- Design the rest on which a hand sprayer stands, face down, between rinses.
- Support: an 8 mm stainless rod, level, with a knurled end. Datum: the centre of that end.
- The sprayer's axis should cross the rest 23.5 mm beyond the datum, leaning 5 degrees from upright.
- The middle of its spray face has a round socket, 21 mm deep. The mouth is 18.5 mm wide and funnels to 13.5 within 2.5 mm; the floor is 13.1.
- Round the face is a soft rim, 48 mm inside and 55 outside, standing 4.5 mm proud. The sprayer's weight should rest on this rim.
- Weight 7 N. Users set it down without looking, turned any way.
- Wet, hot splashes; 3,000 a year.

Because the sprayer may arrive turned any way, a single round prong in its central socket locates it. The prong is 12 mm thick and 22.5 high, and narrows to a small rounded tip that finds the funnel from several millimetres off.

The lean limits its thickness. About 13 mm of straight prong lies in the socket, and 5 degrees over that length takes 1.1 mm; 12 mm in a 13.3 mm bore leaves 1.3.

The body is a 38 mm disc, 15 high, drawn out to a nose under the prong. The disc's centre lies 20.5 mm behind the prong, so the soft rim crosses it and rests there.

It is injection moulded in PA6-GF30. The body is cored from below to 3 mm walls and the prong is hollow, so no section is thick. A 7.95 mm hole, 16 deep, is pressed onto the knurled rod.

CAD program (FreeCAD, mm):

```python
"""Cradle. The origin is the middle of the disc, at half its height, with Z up.
The rod comes in from -X, and the centre of its end, the brief's datum, lies at (-3, 0, 0)."""

from math import acos, asin, cos, pi, radians, sin, sqrt, tan
import FreeCAD as App
import Part
from FreeCAD import Vector

M8 = 8
CLAMP_H = 15
CRADLE_D = 38
CRADLE_TIP = 16
ROD_IN = 16
KNURL_HOLE = 7.95
PRONG_X = 20.5
PRONG_D = 12
PRONG_H = 22.5

h, r, wall = CLAMP_H / 2, CRADLE_D / 2, 3
flank = acos((r - CRADLE_TIP / 2) / PRONG_X)


def arc(x, y, z, radius, start, end):
    """Start, middle and end of a level arc about (x, y, z)."""
    return [
        Vector(x + radius * cos(t), y + radius * sin(t), z)
        for t in (start, (start + end) / 2, end)
    ]


def corner(before, point, after, radius):
    """Start, middle and end of the arc that rounds a corner between two lines."""
    u = (before - point).normalize()
    v = (after - point).normalize()
    half = u.getAngle(v) / 2
    setback = radius / tan(half)
    middle = (u + v).normalize() * (radius / sin(half) - radius)
    return [point + u * setback, point + middle, point + v * setback]


def wire(pieces):
    """A closed wire of single points and three-point arcs, joined by lines."""
    edges = []
    for last, piece in zip(pieces[-1:] + pieces[:-1], pieces):
        if last[-1].distanceToPoint(piece[0]) > 1e-6:
            edges.append(Part.LineSegment(last[-1], piece[0]).toShape())
        if len(piece) == 3:
            edges.append(Part.Arc(*piece).toShape())
    return Part.Wire(edges)


def outline(z, inset=0):
    """The cradle's round with its tangent flanks and rounded tip."""
    body, tip = r - inset, CRADLE_TIP / 2 - inset
    return wire(
        [
            arc(0, 0, z, body, flank, 2 * pi - flank),
            arc(PRONG_X, 0, z, tip, -flank, flank),
        ]
    )


draft = h * tan(radians(1.5))
cradle = Part.makeLoft(
    [outline(-h, draft), outline(0), outline(h, draft)], True, True
)
rims = [e for e in cradle.Edges if abs(abs(e.CenterOfMass.z) - h) < 1e-6]
cradle = cradle.makeFillet(1.2, rims)


def pocket(z, inset=0):
    """The pocket on the +Y side, between the rim, the rod's sleeve, the rib and the prong."""
    fillet = 1
    body = r - wall
    rib = (wall - 0.5) / 2
    sleeve = (M8 + 2 * wall - 1) / 2
    sleeve_end = ROD_IN + wall - r
    boss = PRONG_D / 2 + 0.5

    # Directions between the centres of arcs that touch
    reach = boss + fillet
    at_rib = asin((rib + fillet) / reach)
    at_flank = flank + acos((CRADLE_TIP / 2 - wall - fillet) / reach)
    at_sleeve = pi - asin((sleeve + fillet) / (body - fillet))

    rib_x = PRONG_X - sqrt(reach**2 - (rib + fillet) ** 2)
    flank_x = PRONG_X + reach * cos(at_flank)
    flank_y = reach * sin(at_flank)
    rim_x = (body - fillet) * cos(at_sleeve)
    inner, outer = fillet - inset, fillet + inset
    return wire(
        [
            arc(sleeve_end + fillet, rib + fillet, z, inner, pi, 3 * pi / 2),
            arc(rib_x, rib + fillet, z, inner, -pi / 2, -at_rib),
            arc(PRONG_X, 0, z, boss + inset, pi - at_rib, at_flank),
            arc(flank_x, flank_y, z, inner, at_flank - pi, flank),
            arc(0, 0, z, body - inset, flank, at_sleeve),
            arc(rim_x, sleeve + fillet, z, inner, at_sleeve, 3 * pi / 2),
            arc(sleeve_end - fillet, sleeve - fillet, z, outer, pi / 2, 0),
        ]
    )


depth = CLAMP_H - wall
pocket_solid = Part.makeLoft(
    [pocket(-h), pocket(-h + depth, depth * tan(radians(1)))], True, True
)
cradle = cradle.cut(pocket_solid)
cradle = cradle.cut(pocket_solid.mirror(Vector(0, 0, 0), Vector(0, 1, 0)))

# The prong, which locates the sprayer by the socket in its spray face
foot = Vector((PRONG_D + 0.2) / 2, 0, 1)
shoulder = Vector((PRONG_D - 0.2) / 2, 0, PRONG_H - 3.5)
tip = Vector(3 / 2, 0, PRONG_H)
top = Vector(0, 0, PRONG_H)
prong = wire(
    [
        [Vector(0, 0, 0)],
        [Vector((PRONG_D + 1) / 2, 0, 0)],
        [foot],
        corner(foot, shoulder, tip, 1),
        corner(shoulder, tip, top, 2),
        [top],
    ]
)

bore_mouth = Vector((PRONG_D - 3.5) / 2, 0, -CLAMP_H)
bore_end = Vector((PRONG_D - 5.5) / 2, 0, PRONG_H - 3.5)
bore_top = Vector(0, 0, PRONG_H - 3.5)
bore = wire(
    [
        [Vector(0, 0, -CLAMP_H)],
        [bore_mouth],
        corner(bore_mouth, bore_end, bore_top, 2),
        [bore_top],
    ]
)

prong_base = Vector(PRONG_X, 0, h)
prong_solid = Part.Face(prong).revolve(Vector(0, 0, 0), Vector(0, 0, 1), 360)
bore_solid = Part.Face(bore).revolve(Vector(0, 0, 0), Vector(0, 0, 1), 360)
prong_solid.translate(prong_base)
bore_solid.translate(prong_base)
cradle = cradle.fuse(prong_solid).cut(bore_solid)

# The seat for a knurled end of the holder rod.
rod_hole = Part.makeCylinder(
    KNURL_HOLE / 2, 50, Vector(ROD_IN - r, 0, 0), Vector(-1, 0, 0)
)

result = cradle.cut(rod_hole)
Part.show(result)
```
